A floor-cleaning robot's battery slides forward into its bay and plugs itself in at the end of the stroke. This part holds the fixed socket.

Datum: x from the bay's middle, y rearward from the drive axle, z up from the floor.
- The bay's two steel walls have their inner faces at x = ±147 and their front edges at y = -170.
- The socket's flange lies against a face at y = -165, centred at x = 0, z = 330.
- The socket's body, 61 x 27 mm, passes through to the front, where its leads leave.
- Two M5 screws hold it, at x = ±42.
- Plugging in pushes forward with up to 100 N. The socket aligns itself by 3 mm.
- The battery's top is at z = 409, and the bay's roof at z = 422.
- Indoor use, damp air. 1,200 a year.

The socket needs one flat face between two walls, so a flat strip does the job: 3 mm S235, laser cut, 294 mm long to meet both walls and be welded there. No bend is needed.

The strip is 60 mm high, from z = 300 to 360. Its window of 62 x 28 mm leaves 0.5 mm round the socket's body on each side; the socket's own 3 mm of float takes up the rest of the error.

I count the push at the two screws, 105 mm from the walls, though the flange spreads it further out. Half of it is 50 N, which bends the strip by 50 × 105 = 5,250 N mm. Beside the window 32 mm of height remain, with a section modulus of 32 × 3²/6 = 48 mm³. That gives 109 MPa even if the welds held no moment, under half of the steel's yield.

The screw holes are 5.5 mm, clear for M5, with weld nuts on the front, where no spanner reaches once the bay is closed.

The part in CadQuery (millimetres):

```python
"""Plug bridge."""

import cadquery as cq

BAY_X = (147, 151)
PLUG_Z = 330
PLUG_Y = -165


def pair(u, v=0):
    return ((-u, v), (u, v))


t = (PLUG_Y - 3, PLUG_Y)
thickness = t[1] - t[0]
plane = cq.Workplane("XZ", origin=(0, PLUG_Y, PLUG_Z))

window = plane.rect(62, 28).extrude(thickness).edges("|Y").fillet(3)

bridge = (
    cq.Workplane("XZ", origin=(0, PLUG_Y, PLUG_Z))
    .rect(2 * BAY_X[0], 60)
    .pushPoints(pair(42))
    .circle(5.5 / 2)
    .extrude(thickness)
    .cut(window)
)

result = bridge
```
